Design the lift-off side panel of a server cabinet. Datum: middle of the opening, its sill, and the panel's outer face.

1. The opening is 916 wide between posts and 1,100 high up to the roof's lip. Stops lie 12.5 behind the face.
2. The sill has two slots, 35 x 2.5, at 401 either side and 11.5 behind the face. The sill carries the panel and the slots hold its foot; it must not lift out while shut.
3. Two snap-in slide latches (cut-out 22 x 35, for 1 mm sheet) sit 402 either side, 1,028.5 up. A 19 mm cam lock with 16 mm flats sits at the middle, same height.
4. A rib, 70 wide and 700 long, is welded upright inside, at mid-panel. An earth tab with a 6.3 x 0.8 blade is spot-welded inside too, blade down; its foot is centred 224 to the right, seen from outside, and 1,029.75 up. The cabinet's earth lead pushes on to it.
5. Let air through, low and high.
6. A 200 N push must leave no dent.

One person removes it without tools. Indoors; 2,000 a year.

Light enough for one person yet stiff at the edges: a tray of 0.91 mm DC01 steel, punched, folded and painted after its rib and earth tab are welded in, with the tab masked. With the rib it weighs about 8 kg.

It measures 912 x 1,097.5 mm, with 2 mm of gap at each post. The flanges are 12 mm deep, which leaves 0.5 mm before the stops. On the upright edges they fold in again by 5 mm, so a push meets the stops with a flat lip and not a raw edge.

Two tabs, 30 mm wide, stand in the sill slots and reach 7 mm down. The roof leaves only 2.5 mm of lift, so a shut panel stays in; tipped out at the top, and with its earth lead pulled off the tab, it lifts free.

Two bands of 66 slots, 30 x 4 mm, give 77 cm² each. They begin 361 mm from mid-height, clear of the rib's ends at 350. With its paint the sheet suits the 1 mm latches. The dent limit remains to be tested.

The model, in CadQuery:

```python
"""Side panel. The origin is the middle of its outer face, 548.75 above the sill; y points up and z outward."""

import cadquery as cq

THIN = 0.91
RELIEF = 2
LIP_SHORT = 7  # the return folds on the upright edges are this much shorter than their flanges
WIDTH = 600
DEPTH = 1000
FLOOR_GAP = 88
BASE_H = 70
OPENING_H = 1100
SILL_Z = FLOOR_GAP + BASE_H
POST, POST_INSET = 40, 2
FACE_X, FACE_Y = WIDTH / 2 - POST_INSET, DEPTH / 2 - POST_INSET
ROOM_X = 507 / 2
MEMBER_H, MEMBER_W = 40, 32
MEMBER_L = 2 * (FACE_Y - POST)
SLOT_L, SLOT_W, SLOT_PITCH = 30, 4, 10
GAP = 2
CATCH_DROP = 9
LOCK_D = 19
LOCK_FLATS = 16
LATCH_INSET = 54
LATCH_DROP = 22.5
LATCH_HOLE = (22, 35)
PANEL_H = OPENING_H - 2.5
PANEL_Z = SILL_Z + PANEL_H / 2
SIDE_PANEL_W, SIDE_SLOTS, BAND_Y = MEMBER_L - 2 * GAP, 66, 376
SIDE_LATCH_Y = SILL_Z + OPENING_H - MEMBER_H - CATCH_DROP - LATCH_DROP - PANEL_Z
TAB_W = 30
TAB_L = 7
TAB_INSET = 55
PANEL_PLAY = 0.5
SIDE_PANEL_D = FACE_X - ROOM_X - MEMBER_W - PANEL_PLAY
BOTH = (-1, 1)


def tray(w, h, depth, t):
    """A sheet with its face on z = 0 and four flanges folded down, which close at the corners; the sides in x are folded in again."""
    middle = (0, 0, -depth / 2)

    # sheet with the flanges in x and their return folds
    inside = cq.Workplane(origin=middle).box(w - 2 * t, h, depth - 2 * t).edges("|Y").fillet(t)
    opening = cq.Workplane(origin=(0, 0, -depth)).box(w - 2 * (depth - LIP_SHORT), h, depth)
    sides = (
        cq.Workplane(origin=middle)
        .box(w, h - 4 * t, depth)
        .edges("|Y")
        .fillet(2 * t)
        .cut(inside)
        .cut(opening)
    )

    # sheet with the flanges in y
    inside = (
        cq.Workplane(origin=(0, 0, -depth / 2 - t))
        .box(w, h - 2 * t, depth)
        .edges("|X and >Z")
        .fillet(t)
    )
    ends = (
        cq.Workplane(origin=middle)
        .box(w - 4 * t, h, depth)
        .edges("|X and >Z")
        .fillet(2 * t)
        .cut(inside)
    )

    # the flanges run on into the corners below the bends
    below = cq.Workplane(origin=(0, 0, -2 * t))
    side_flanges = below.rarray(w - t, 1, 2, 1).rect(t, h - 2 * (t + 0.2)).extrude(-(depth - 4 * t))
    end_flanges = below.rarray(1, h - t, 1, 2).rect(w - 2 * (t + 0.2), t).extrude(-(depth - 2 * t))
    return sides.union(ends).union(side_flanges).union(end_flanges)


def panel(w, depth, latch_y):
    """A lift-off panel with cut-outs for two latches and a lock, and two tabs that stand in the base."""
    sill, root, xs = -PANEL_H / 2, depth - 3 * THIN, [s * (w / 2 - TAB_INSET) for s in BOTH]
    notches = (
        cq.Workplane(origin=(0, sill, -root))
        .pushPoints([(x, 0) for x in xs])
        .rect(TAB_W + 2 * RELIEF, 4 * THIN)
        .extrude(-depth)
    )
    part = tray(w, PANEL_H, depth, THIN).cut(notches)

    tab = (
        cq.Workplane("YZ")
        .moveTo(sill, -root)
        .lineTo(sill, 2 * THIN - depth)
        .tangentArcPoint((-THIN, -THIN))
        .lineTo(sill - TAB_L, THIN - depth)
        .lineTo(sill - TAB_L, -depth)
        .lineTo(sill - THIN, -depth)
        .tangentArcPoint((2 * THIN, 2 * THIN))
        .lineTo(sill + THIN, -root)
        .close()
        .extrude(TAB_W / 2, both=True)
    )
    for x in xs:
        part = part.union(tab.translate((x, 0, 0)))

    latch_line = cq.Workplane(origin=(0, latch_y, 0))
    flats = latch_line.rect(LOCK_FLATS + 0.2, 2 * LOCK_D).extrude(-THIN)
    lock = latch_line.circle(LOCK_D / 2 + 0.1).extrude(-THIN).intersect(flats)  # double-D hole of a 19 mm cam lock
    latches = latch_line.rarray(w - 2 * LATCH_INSET, 1, 2, 1).rect(*LATCH_HOLE).extrude(-THIN)
    return part.cut(lock).cut(latches)


slots = (
    cq.Workplane()
    .rarray(SLOT_PITCH, 2 * BAND_Y, SIDE_SLOTS, 2)
    .slot2D(SLOT_L, SLOT_W, 90)
    .extrude(-THIN)
)

result = panel(SIDE_PANEL_W, SIDE_PANEL_D, SIDE_LATCH_Y).cut(slots)
```
